One circuit board in our analyser measures microampere currents, with stepper drivers on the board next to it. It needs an earthed screen over its component side. We build 200 instruments a year.

Datum: the board's centre, with z from its component face. The board is 76 wide in x, 84 high in y and 1.6 thick. Four metal posts with M3 threads stand on it at x ±34, y ±22 and end at z 18. They are earthed through the wall behind, whose face is at z −8.1. Cable plugs stand in rows at y 34 and y −35, and have to come out with the screen in place. The neighbouring board's edge is 7 mm from this one's, and the cabinet wall is 8 mm away on the other side. The part carries no load. The air inside is dry but slightly acid.

Interference comes mainly from the sides, where the drivers are, while the plugs need the ends free. That makes a channel: a flat top with two flanges, open at both plug rows.

I bend it from 1 mm DC01 and zinc plate it, so that it makes contact with the posts under its screws; paint would insulate it. The top is 54 mm long in y and stops 7 mm short of the upper row's centre line. Across the flanges it measures 82 mm. Their inner faces stand 2 mm off the board's edges, and their outer faces keep 4 mm from the next board.

The flanges are 22 mm high. They reach 1.4 mm past the board's back, so nothing under the top is in direct sight from the side, and they end 5 mm short of the wall. Four 3.4 mm holes match the posts.

CAD program (CadQuery, mm):

```python
"""Shield. Its origin is the middle of the top's underside, which lies at z 18 from the board's component face."""

import cadquery as cq


def corners(x, y):
    return [(i * x, j * y) for i in (-1, 1) for j in (-1, 1)]


CLEAR = {3: 3.4, 4: 4.5}
THIN = 1  # the inside radius of a flange is one thickness
POTENTIOSTAT_HOLES = corners(34, 22)
SHIELD = (78, 54)
SHIELD_FLANGE = 22

x, y = SHIELD[0] / 2, SHIELD[1] / 2
inner, outer = x + THIN, x + 2 * THIN
bottom = THIN - SHIELD_FLANGE

shield = (
    cq.Workplane("XZ")
    .moveTo(-x, THIN)
    .lineTo(x, THIN)
    .tangentArcPoint((outer, -THIN), relative=False)
    .lineTo(outer, bottom)
    .lineTo(inner, bottom)
    .lineTo(inner, -THIN)
    .tangentArcPoint((x, 0), relative=False)
    .lineTo(-x, 0)
    .tangentArcPoint((-inner, -THIN), relative=False)
    .lineTo(-inner, bottom)
    .lineTo(-outer, bottom)
    .lineTo(-outer, -THIN)
    .tangentArcPoint((-x, THIN), relative=False)
    .close()
    .extrude(y, both=True)
    .faces(">Z")
    .workplane(origin=(0, 0, 0))
    .pushPoints(POTENTIOSTAT_HOLES)
    .hole(CLEAR[3])
)

result = shield
```
